A toy drone's main camera hangs under its nose and is tilted by hand. Design the front half of its housing; 300,000 a year.

Origin on the tilt axis: x along it, z along the line of sight, y up when level, mm. The rear half meets yours at z 0 with an outline of 19.6 x 14. It brings 1.6 pins at x ±11.6, 1.3 long, and two hooks, 3 wide, above and below. Their barbs catch at z 4.0, between 5.65 and 6.15 from the axis, and their tips end at z 5.6.

The camera module is 8 x 8 x 3 with a barrel 6.0 in diameter and 2 long. Brackets on the drone, from 10.3 to 12.9 on each side, have 5.1 bores, split so that the housing can be laid in. Rubber pads in them press on whatever turns there.

Travel is from level to just past straight down, where the belly's wall, about 7.1 behind the axis, should stop it. Ground is 20.5 below the axis. Fingers need something to turn.

With the joint on the tilt axis, each housing half can carry half of both pivot stubs, and these draw straight out of the mould. It is an ABS injection moulding with 1.1 mm walls. Two slides in the tool form the windows for the hooks.

The half stubs are 5 mm in diameter, for the 5.1 mm bores. Outside the brackets they grow into 8.4 mm knobs for the fingers. Holes of 1.7 mm take the pins and line the two halves up.

The body is 11 mm deep and the lens barrel stands 0.4 mm out of it, so the camera clears the ground by 9.1 mm when it looks down. Its underside lies 7 mm from the axis and meets the belly's wall just past vertical, so no separate stop is needed.

The module sits against the front wall between two cheeks 8.24 mm apart, and its barrel passes a 6.25 mm hole. That wall is 1.6 mm thick, with a 0.5 mm deep recess of 14 x 9 mm round the lens.

CAD program (build123d, mm):

```python
"""Camera front."""

import math
from build123d import *

SUB = Mode.SUBTRACT
DRAFT = 1.0
PIN_DRAFT = 0.6  # default of peg(); the bores here are drawn straight
CAMERA_W = 19.6
CAMERA_H = 14
CAMERA_FRONT = 11
CAMERA_WALL = 1.1
STUB_D = 5
LUG_TO = 12.9
KNOB_D = 8.4
KNOB_END = 17
CAMERA_PIN_X = 11.6
CAMERA_PIN = 1.6
HOOK_W = 3
HOOK_Y = 5.65
HOOK_CATCH = 4
HOOK_TIP = 5.6
MODULE_W = 8
BARREL_D = 6


def tan(degrees):
    return math.tan(math.radians(degrees))


def oblong(x0, x1, y0, y1, radius=0):
    (x0, x1), (y0, y1) = sorted((x0, x1)), sorted((y0, y1))
    return [(x, y, radius) if radius else (x, y) for x, y in ((x0, y0), (x1, y0), (x1, y1), (x0, y1))]


def outline(corners, z=0, inset=0):
    """The closed line at height z through anticlockwise corners (x, y) or (x, y, radius), moved inward by inset."""
    points, arcs, edges = [Vector(p[0], p[1], z) for p in corners], [], []
    for k, corner in enumerate(corners):
        a = (points[k] - points[k - 1]).normalized()
        b = (points[(k + 1) % len(points)] - points[k]).normalized()
        turn = math.atan2(a.cross(b).Z, a.dot(b))
        tip = points[k] + Vector(-a.Y - b.Y, a.X + b.X) * (inset / (1 + a.dot(b)))
        radius = max(corner[2] - inset * math.copysign(1, turn), 0.2) if len(corner) > 2 else 0
        reach = radius * math.tan(abs(turn) / 2)
        arcs.append((tip - a * reach, tip + (b - a).normalized() * (radius / math.cos(turn / 2) - radius), tip + b * reach))
    for arc, following in zip(arcs, arcs[1:] + arcs[:1]):
        if arc[0] != arc[2]:
            edges.append(Edge.make_three_point_arc(*arc))
        edges.append(Edge.make_line(arc[2], following[0]))
    return Wire(edges)


def prism(corners, z0, z1, lean=0.0, inset=0.0, true_at=None):
    """A plan drawn from z0 to z1. It is true at z0 or true_at, and narrows upward by the angle lean."""
    at = z0 if true_at is None else true_at
    if not lean:
        return Solid.extrude(Face(outline(corners, z0, inset)), (0, 0, z1 - z0))
    return Solid.make_loft([outline(corners, z, inset + (z - at) * tan(lean)) for z in sorted((z0, z1))], ruled=True)


def block(x0, x1, y0, y1, z0, z1, radius=0):
    return prism(oblong(x0, x1, y0, y1, radius), z0, z1)


def peg(x, y, d, root, tip, draft=PIN_DRAFT):
    """A round post or hole that has the diameter d at the tip and widens toward its root."""
    length, plane = abs(tip - root), Plane((x, y, root), (1, 0, 0), (0, 0, tip - root))
    if not draft:
        return Solid.make_cylinder(d / 2, length, plane)
    return Solid.make_cone(d / 2 + length * tan(draft), d / 2, length, plane)


def rod(d, x0, x1, y=0.0, z=0.0):
    """A cylinder along x."""
    return Solid.make_cylinder(d / 2, abs(x1 - x0), Plane((min(x0, x1), y, z), (0, 0.6, 0.8), (1, 0, 0)))


def pair(*solids):
    """The solids and their mirror images on the other side of the body."""
    return [s for solid in solids for s in (solid, solid.mirror(Plane.YZ))]


CAMERA_PLAN = oblong(-CAMERA_W / 2, CAMERA_W / 2, -CAMERA_H / 2, CAMERA_H / 2, 3)
MODULE_SEAT = CAMERA_FRONT - 1.6


def knob_notches():
    return pair(block(KNOB_END - 1.2, KNOB_END + 1, 2.2, 4, -0.6, 0.6))


def half_trunnions(side):
    """Half of each friction stub with its knob, on one side of the housing's seam."""
    whole = rod(STUB_D, CAMERA_W / 2 - 0.6, KNOB_END).fuse(rod(KNOB_D, LUG_TO + 0.4, LUG_TO + 2.2), rod(KNOB_D - 2, LUG_TO + 1, KNOB_END)).clean()
    return pair((whole & block(0, 20, -6, 6, 0, 6 * side)) - knob_notches()[0])


def top_and_bottom(solid):
    return [solid, solid.mirror(Plane.XZ)]


def hook_window(reach):
    """The window in the front half that a hook snaps into, drawn outward to reach."""
    return block(-HOOK_W / 2 - 0.2, HOOK_W / 2 + 0.2, HOOK_Y, reach, HOOK_CATCH - 0.05, HOOK_TIP)


with BuildPart() as half:
    add(prism(CAMERA_PLAN, 0, CAMERA_FRONT, DRAFT))
    fillet(half.faces().sort_by(Axis.Z)[-1].edges(), 1)
    add(half_trunnions(1))
    add(prism(CAMERA_PLAN, -1, MODULE_SEAT, DRAFT, CAMERA_WALL, 0), mode=SUB)
    add(pair(block(MODULE_W / 2 + 0.12, MODULE_W / 2 + 0.12 + CAMERA_WALL, -3, 3, MODULE_SEAT - 2, MODULE_SEAT + 0.3)))
    with BuildSketch(Plane.XY.offset(CAMERA_FRONT)):
        RectangleRounded(14, 9, 2)
    extrude(amount=-0.5, mode=SUB)
    add([peg(0, 0, BARREL_D + 0.25, MODULE_SEAT - 1, CAMERA_FRONT + 1, 0), *pair(peg(CAMERA_PIN_X, 0, CAMERA_PIN + 0.1, -1, 1.5, 0)),
         *top_and_bottom(hook_window(CAMERA_H))], mode=SUB)

result = half.part
```
